Outdoor bushing body that carries a 10 kV stem through the steel cover of an oil-filled transformer.

- Cover: 6 thick, hole 74; a gasket under the foot is squeezed to 3
- Four clamps press down at 21 above the cover, between radii 39 and 49, with about 3 kN each. They sit on studs on a circle of 123 whose tips are 50 above the cover
- A clamp ring of bore 104 is slipped on from below
- Brass stem M12 with a collar 22 square and 12 high, fed in from below. The collar bears upward on a washer 1 thick, 30 below the head, and mustn't turn
- Cap on the head: diameter 50, rim bore 35, round a seal of 24
- A disc, 40 x 6, centres the stem at the lower end
- Tests: 75 kV impulse, 35 kV for one minute; at least 120 in air from cap to studs
- Transport crate: 136 clear width
- Rain, −25 to +40 °C; oil inside
- 1,800 a year

Glazed porcelain stands rain, sun and hot oil, and takes the clamps' load in compression. It is formed, glazed and fired in one piece.

The air path sets the height of 157. From the cap's rim over the upper shed it is about 50, and from there down to the stud tips 74, so 124 in all.  Two sheds of 120 fit the crate, and their undersides rise 8 inward, so that water drips off the edge.

The foot is 100 across and passes the ring's 104. The tail, 68, enters the cover's hole with 3 a side.

The bore is 32, because the collar measures 29.5 over its rounded corners. Under the head it ends in a pocket 23.5 square, which stops the collar from turning; above that only a throat of 15 remains for the stem. The head's flat is 40 across, enough for the seal and the cap's rim. A recess 42 x 8 takes the lower disc.

CAD program (OpenSCAD, mm):

```openscad
// HV insulator. Its foot's underside is z = 0; two sheds with drip edges, a tail through the cover, and a square pocket under the head that keys the stem.

$fn = 180;
eps = 0.01;

CAP_OVERHANG = 3;
// a stem's collar in its pocket in the porcelain: across the flats, and the washer on which it bears
KEY_PLAY = 1.5;
STEM_CUSHION_T = 1;

HV_FOOT_D = 100;
HV_FOOT_H = 18;
HV_BODY_D = 68;
HV_NECK_D = 54;
HV_PORCELAIN_H = 157;
SHED_D = 120;
SHED_LEVELS = [64, 112];
SHED_UNDERCUT = 8;
SHED_RIM = 9;
SHED_RISES = [26, 28];
HV_BLEND = 4;
HV_TAIL_D = 68;
HV_TAIL_L = 45;
HV_TAIL_END_D = 58;
HV_TAIL_CONE = 10;
HV_BORE = 32;
HV_THROAT_D = 15;
HV_THROAT_L = 30;
HV_KEY_AF = 22;
HV_KEY_H = 12;
HV_KEY_CORNER = 2;
HV_CAP_D = 50;
TAIL_RECESS_D = 42;
TAIL_RECESS_H = 8;

foot = HV_FOOT_D / 2;
body = HV_BODY_D / 2;
neck = HV_NECK_D / 2;
shed = SHED_D / 2;
tail = HV_TAIL_D / 2;
top = HV_PORCELAIN_H;
head = HV_CAP_D / 2 - CAP_OVERHANG;
bore = HV_BORE / 2;
throat = HV_THROAT_D / 2;
recess = TAIL_RECESS_D / 2;
roof = TAIL_RECESS_H - HV_TAIL_L;
pocket = top - HV_THROAT_L - STEM_CUSHION_T - HV_KEY_H;

under = [body, neck];
over = [neck, head];
sheds = [for (i = [0 : 1]) let (z = SHED_LEVELS[i])
    each [[under[i], z + SHED_UNDERCUT], [shed, z], [shed, z + SHED_RIM], [over[i], z + SHED_RISES[i]]]];

function unit(v) = v / norm(v);

// arc of radius r that blends the corner p between its neighbours a and b
function blend(a, p, b, r, steps = 16) =
    let (
        u = unit(a - p),
        v = unit(b - p),
        half = acos(u * v) / 2,
        centre = p + unit(u + v) * r / sin(half),
        start = p + u * r / tan(half) - centre,
        from = atan2(start[1], start[0]),
        sweep = sign(cross(p - a, b - p)) * (180 - 2 * half)
    )
    [for (i = [0 : steps]) let (t = from + sweep * i / steps) centre + r * [cos(t), sin(t)]];

module profile() {
    path = concat([[body, HV_FOOT_H + 2]], sheds, [[head, top - 2]]);
    blended = [for (i = [1 : len(path) - 2]) each blend(path[i - 1], path[i], path[i + 1], HV_BLEND)];
    polygon(concat(
        [
            [bore, roof], [recess, roof], [recess, -HV_TAIL_L],
            [HV_TAIL_END_D / 2, -HV_TAIL_L], [tail, HV_TAIL_CONE - HV_TAIL_L], [tail, 0],
            [foot - 1, 0], [foot, 1], [foot, HV_FOOT_H - 1], [foot - 1, HV_FOOT_H],
            [body + 2, HV_FOOT_H], [body, HV_FOOT_H + 2]
        ],
        blended,
        [
            [head, top - 2], [head - 2, top], [throat, top], [throat, pocket], [bore, pocket]
        ]
    ));
}

module key_pocket() {
    side = HV_KEY_AF + KEY_PLAY;
    corner = HV_KEY_CORNER + KEY_PLAY / 2;
    translate([0, 0, pocket - eps])
        linear_extrude(HV_KEY_H + STEM_CUSHION_T + eps)
            offset(r = corner)
                square(side - 2 * corner, center = true);
}

difference() {
    rotate_extrude() profile();
    key_pocket();
}
```
